- Closes a round gear case and carries the tower in which a helicopter's rotor mast runs. Heights count along the mast from the case's rim.
- Case: milled bore of 127 mm, wall 3.5 mm, six M5 threads 10 mm deep, evenly spaced on a radius of 69 mm, bosses 11 mm across. Oil inside.
- Tower: foot 80 mm across, standing at 7 mm, with six 5.5 mm holes on a radius of 34 mm, each midway between two of the case's threads. Its bore of 46.98 mm must be centred.
- The mast bearing, 47 mm outside, has its lower face at 9 mm, and its outer ring needs support there.
- A gear hub 38 mm across turns through the middle.
- The tower pulls up with 1.3 kN and tilts with up to 160 N·m.

Everything that matters here is round and on one axis, so I turn it from 6061 and then mill only the outline and drill. The two spigots face opposite ways, so I turn the part over between them, and clock the finished one to within 0.02 mm before I cut the other. That keeps the case's spigot and the tower's spigot true to each other.

The lower spigot is 126.85 mm, with 0.15 mm of play because the case's bore is milled. Its groove leaves 1.6 mm for a 2 mm O-ring, a squeeze of 20%. The upper spigot is 46.94 mm. It centres the tower, and its end at 9 mm supports the bearing's outer ring. The 42 mm hole clears the gear hub by 2 mm all round.

The joint under the tower's foot has no ring, and the six threads there run through the plate into the oil. Dry, both would leak. So the tower is fitted with anaerobic liquid gasket on the foot's face, which lets the metal faces touch, and with thread sealant on the six screws.

The tilt puts 2 × 160 / (6 × 0.034) = 1.6 kN on the worst tower screw, and the pull adds 0.2 kN. The plate is therefore 7 mm thick under the tower's foot, to give its M5 threads length. The rim follows the case, with six lugs for the outer screws.

It keeps those 7 mm out to the rim, because 4 mm would be too thin there. Taken as a ring plate, stiff within the foot's radius of 40 mm and resting at the outer screws' 69 mm, a plate of 4 mm would bend at the foot's edge to 1.14 × 160 000 / (69 × 4²) = 165 MPa from the tilt and 0.58 × 1300 / 4² = 47 MPa from the pull. That is 212 MPa, where 6061-T6 yields at 240 MPa and bears about 95 MPa in the long run, and a rotor's load swings with every turn. The 7 mm bring the stress down to 69 MPa and leave no corner at the foot's edge. The outer screws are M5 x 16, and reach 9 mm into the case.

CAD program (CadQuery, mm):

```python
"""Case cover. z runs up the mast, and the case's rim is at z = 29, so heights here are 29 more than in the brief."""

import math
import cadquery as cq

SLIP = 0.04
MILLED = 0.15
WARM = 0.02  # the tower's bore is so much under the bearing's 47, to stay tight when the aluminium is warm
LEAD = 0.5  # lead-in chamfer
CLEAR = {3: 3.4, 4: 4.5, 5: 5.5, 6: 6.6, 8: 8.4}
POT_BORE = 127
POT_WALL = 3.5
POT_Z = (2, 29)
LUG_R = 69
COVER_T = 7  # from the case's rim to the tower's foot, and as thick out to the lugs, since the tower's tilt bends it
TOWER_SCREW_R = 34
LOW_BEARING_Z = 38

top = POT_Z[1]
pot_r = POT_BORE / 2 + POT_WALL

# The plate, with its lugs blended into the rim
plate = (
    cq.Workplane("XY", origin=(0, 0, top))
    .circle(pot_r)
    .extrude(COVER_T)
    .polarArray(LUG_R, 0, 360, 6)
    .circle(5.5)
    .extrude(COVER_T)
    .edges("|Z")
    .filter(lambda e: math.hypot(e.Center().x, e.Center().y) < pot_r + 1)
    .fillet(10)
)

# The register that centres the tower, and the bore through it
register = (
    cq.Workplane("XY", origin=(0, 0, top + COVER_T))
    .circle((47 - WARM - SLIP) / 2)
    .extrude(LOW_BEARING_Z - top - COVER_T)
)
bore = cq.Workplane("XY", origin=(0, 0, top)).circle(42 / 2).extrude(LOW_BEARING_Z - top)
cover = (
    plate.union(register)
    .cut(bore)
    .faces(">Z")
    .edges()
    .chamfer(LEAD)
    .edges(cq.selectors.BoxSelector((-22, -22, top - 1), (22, 22, top + 1), boundingbox=True))
    .chamfer(LEAD)
)

# The spigot that enters the pot, with a groove for a 2 mm O-ring
spigot_r = (POT_BORE - MILLED) / 2
groove_r = (POT_BORE - 3.2) / 2
inner_r = (POT_BORE - 9) / 2
spigot = (
    cq.Workplane("XZ")
    .polyline(
        [
            (inner_r + LEAD, top - 7),
            (spigot_r - LEAD, top - 7),
            (spigot_r, top - 7 + LEAD),
            (spigot_r, top - 5),
            (groove_r, top - 5),
            (groove_r, top - 5 + 2.65),
            (spigot_r, top - 5 + 2.65),
            (spigot_r, top),
            (inner_r, top),
            (inner_r, top - 7 + LEAD),
        ]
    )
    .close()
    .revolve(360, (0, 0), (0, 1))
)

result = (
    cover.union(spigot)
    .polarArray(LUG_R, 0, 360, 6)
    .circle(CLEAR[5] / 2)
    .cutBlind(COVER_T)
    .polarArray(TOWER_SCREW_R, 30, 360, 6)
    .circle(5 / 2)
    .cutBlind(COVER_T)  # open to the oil: the screws go in with thread sealant
)
```
